- Front half of a drone's camera head; it protects six optical units and holds their windows.
- Datum (mm): tilt axis; x/y seen from the front, z forward.
- Rear case: metal stops at z 12.6; M1.6 x 4.5 screws into it at ±26.2/±17; foam seal, 1.5 wide, round the rim. Rim corners: 22.5/−31.5 31/−16.8 24.7/−11.6 24.7/11.6 31/16.8 20.5/32.5 4.5/32.5 0.5/36.4 −7.5/36.4 −21.5/30.5 −31/16.8 −24.7/11.6 −24.7/−11.6 −31/−16.8 −22.5/−31.5.
- Lenses end at z 26 (position, diameter): −11.5/17.5, 14; 12/18.5, 9; −15.5/−5.25 and −15.5/−16.75, 7.5; −0.5/−5, 7; 13.2/−11, 11 (thermal); −0.5/−16, 5.
- Windows: 0.7 glass; for the thermal lens a 13.6 germanium disc.
- The head tilts between fork cheeks 62.6 apart.
- Rain, knocks. 20,000 a year.

The case must be thin, stiff and tight, with many openings in one face. Die casting in A380 gives all of that in one shot at 1.3 mm of wall; only the four screw holes are drilled afterwards.

The face lies at z 26, level with the lens ends, and each lens has a hole 0.4 to 0.6 mm larger than itself, widest on the inside, as draft. Raised frames carry the windows. The glass seats at z 26.6, so it clears the lenses by 0.6 mm, and its front lies 0.2 mm below the frame's edge, which takes the scratches.

Four frames serve seven lenses. The largest window covers the wide camera, the lamp and the thermal lens, with the germanium disc set into it.

The screws sit in notches that open to the sides, with their heads at z 14. Only 1.4 mm of metal lies under them, so a 4.5 mm screw still has 3.1 mm in the rear case. From the face it would have to be more than three times as long.

Each screw is fitted with a ring of neutral-cure silicone under its head. The holes come out 0.8 mm inside the foam seal, so without the silicone, water that stands in a notch could creep under the screw's head and into the case. Tightening squeezes the ring out until the head bears on metal. It has to be renewed whenever the case is opened.

CAD program (CadQuery, mm):

```python
"""Head front case."""

import math
import cadquery as cq

SEAL_GAP = 0.6
HEAD_WALL = 1.3
HEAD_SEAM = 12
HEAD_FACE = 26
BEZEL_H = 1.5
HEAD_OUTLINE = [(22.5, -31.5, 5), (31, -16.8, 2.4), (24.7, -11.6, 2), (24.7, 11.6, 2), (31, 16.8, 2.4), (20.5, 32.5, 5), (4.5, 32.5, 2), (0.5, 36.4, 2.4), (-7.5, 36.4, 4), (-21.5, 30.5, 8), (-31, 16.8, 2.4), (-24.7, 11.6, 2), (-24.7, -11.6, 2), (-31, -16.8, 2.4), (-22.5, -31.5, 5)]
HEAD_END = [(20.5, -27, 5), (25.2, -17, 2.4), (23.9, -11.6, 2), (23.9, 11.6, 2), (26, 16.5, 2.4), (19, 28.6, 5), (4.5, 28.6, 2), (0.5, 29.8, 2.4), (-7.5, 30.3, 4), (-19.5, 28.6, 8), (-25.5, 16.5, 2.4), (-23.9, 11.6, 2), (-23.9, -11.6, 2), (-25.2, -17, 2.4), (-20.5, -27, 5)]
HEAD_SCREWS = [(26.2, 17), (26.2, -17), (-26.2, -17), (-26.2, 17)]
OPTICS = {"tele": (-11.5, 17.5, 16, 16, 14), "medium": (12, 18.5, 13, 13, 9), "ranger": (-15.5, -11, 10, 23, 7.5), "wide": (-0.5, -5, 10, 10, 7), "thermal": (13.2, -11, 15, 15, 11), "lamp": (-0.5, -16, 8, 8, 5)}
WINDOWS = {
    "medium": [(4, 12, 2), (22.6, 12, 2), (22.6, 19, 3), (18, 25.6, 3), (4, 25.6, 2)],
    "ranger": [(-10.5, -23, 2.5), (-10.5, 1.5, 2.5), (-20.6, 1.5, 2.5), (-20.6, -19, 3), (-18, -23, 2)],
    "main": [(18.5, -20.5, 2), (21.4, -17, 2), (21.4, 0.5, 2.5), (-5.5, 0.5, 2.5), (-5.5, -20.5, 2.5)],
}
TELE_WINDOW_D, GLASS_T = 18, 0.7


def rounded(corners, inset=0.0, z=0.0):
    """An anticlockwise outline through corners (x, y, radius), set in by inset."""
    points, arcs = [cq.Vector(x, y, z) for x, y, _ in corners], []
    for k, (_, _, radius) in enumerate(corners):
        into = (points[k] - points[k - 1]).normalized()
        out = (points[(k + 1) % len(points)] - points[k]).normalized()
        turn = math.atan2(into.cross(out).z, into.dot(out))
        inward = cq.Vector(0, 0, 1).cross(into + out).normalized()
        tip = points[k] + inward * (inset / math.cos(turn / 2))
        radius = max(radius - math.copysign(1, turn) * inset, 0.3)
        reach = radius * abs(math.tan(turn / 2))
        middle = tip + inward * math.copysign(radius / math.cos(turn / 2) - radius, turn)
        arcs.append((tip - into * reach, middle, tip + out * reach))
    edges = []
    for k, arc in enumerate(arcs):
        edges += [cq.Edge.makeLine(arcs[k - 1][2], arc[0]), cq.Edge.makeThreePointArc(*arc)]
    return cq.Wire.assembleEdges(edges)


def loft(*wires):
    return cq.Workplane(obj=cq.Solid.makeLoft(list(wires), True))


def oblong(width, length, radius, x=0, y=0):
    return [(x + sx * width / 2, y + sy * length / 2, radius) for sx, sy in ((1, -1), (1, 1), (-1, 1), (-1, -1))]


def drafted(corners, *levels):
    """A drafted or chamfered extrusion of an outline; each level is (height, inset)."""
    return loft(*(rounded(corners, inset, z) for z, inset in levels))


def peg(x, y, z0, z1, d, draft):
    """A round core pin from z0 to z1; it is d across at z1 and grows toward z0 by its draft."""
    height = z1 - z0
    return cq.Workplane(obj=cq.Solid.makeCone(d / 2 + height * math.tan(math.radians(draft)), d / 2, height, cq.Vector(x, y, z0)))


def head_body(wall=0.0):
    """The front half of the head, from the seam to its face; with wall, its room."""
    return loft(
        rounded(HEAD_OUTLINE, wall, HEAD_SEAM),
        rounded(HEAD_OUTLINE, wall + 0.1, HEAD_SEAM + 2.5 - wall / 3),
        rounded(HEAD_END, wall, HEAD_FACE - wall),
    )


def head_lug(x, y, width, start, end):
    """A drafted boss or notch round a case screw, which runs out to the side."""
    return drafted(oblong(8 + width, width, 0.45 * width, x + math.copysign(4, x), y), (start, 0), (end, -0.025 * abs(end - start)))


def window_shape(name, *levels):
    """A window's outline as a drafted solid; each level is (depth, inset)."""
    if name != "tele":
        return drafted(WINDOWS[name], *levels)
    x, y = OPTICS[name][:2]
    profile = [(0, levels[0][0]), *((TELE_WINDOW_D / 2 - inset, z) for z, inset in levels), (0, levels[-1][0])]
    return cq.Workplane("XZ", origin=(x, y, 0)).polyline(profile).close().revolve(360, (0, 0, 0), (0, 1, 0))


def lens_centres(name):
    x, y, _, height, d = OPTICS[name]
    return [(x, y + shift, d) for shift in ((height / 4, -height / 4) if name == "ranger" else (0,))]


def head_front_casting():
    top = HEAD_FACE + BEZEL_H
    case = head_body()
    for name in ("tele", *WINDOWS):
        case = case.union(window_shape(name, (HEAD_FACE - 0.6, -1.9 if name == "tele" else -1.25), (top, -0.9)))
    case = case.cut(head_body(HEAD_WALL))
    for x, y in HEAD_SCREWS:
        case = case.union(head_lug(x, y, 5.7, HEAD_SEAM, HEAD_FACE).intersect(head_body(HEAD_WALL / 2)))
    for name in ("tele", *WINDOWS):
        case = case.cut(window_shape(name, (top - GLASS_T - 0.2, -0.05), (top + 0.1, -0.12)))
    for name in OPTICS:
        for x, y, d in lens_centres(name):
            case = case.cut(peg(x, y, HEAD_FACE - 3, top, d + 0.3, 3))
    for x, y in HEAD_SCREWS:
        case = case.cut(head_lug(x, y, 3.3, HEAD_SEAM + 2, top))
    return case.cut(cq.Workplane("XY").box(80, 80, HEAD_SEAM + SEAL_GAP, centered=(True, True, False)))


case = head_front_casting()
case = (
    case.copyWorkplane(cq.Workplane("XY", origin=(0, 0, HEAD_SEAM + 2)))
    .pushPoints(HEAD_SCREWS)
    .hole(1.8, 2)  # opens inside the foam seal: silicone goes under each screw's head
)

result = case
```
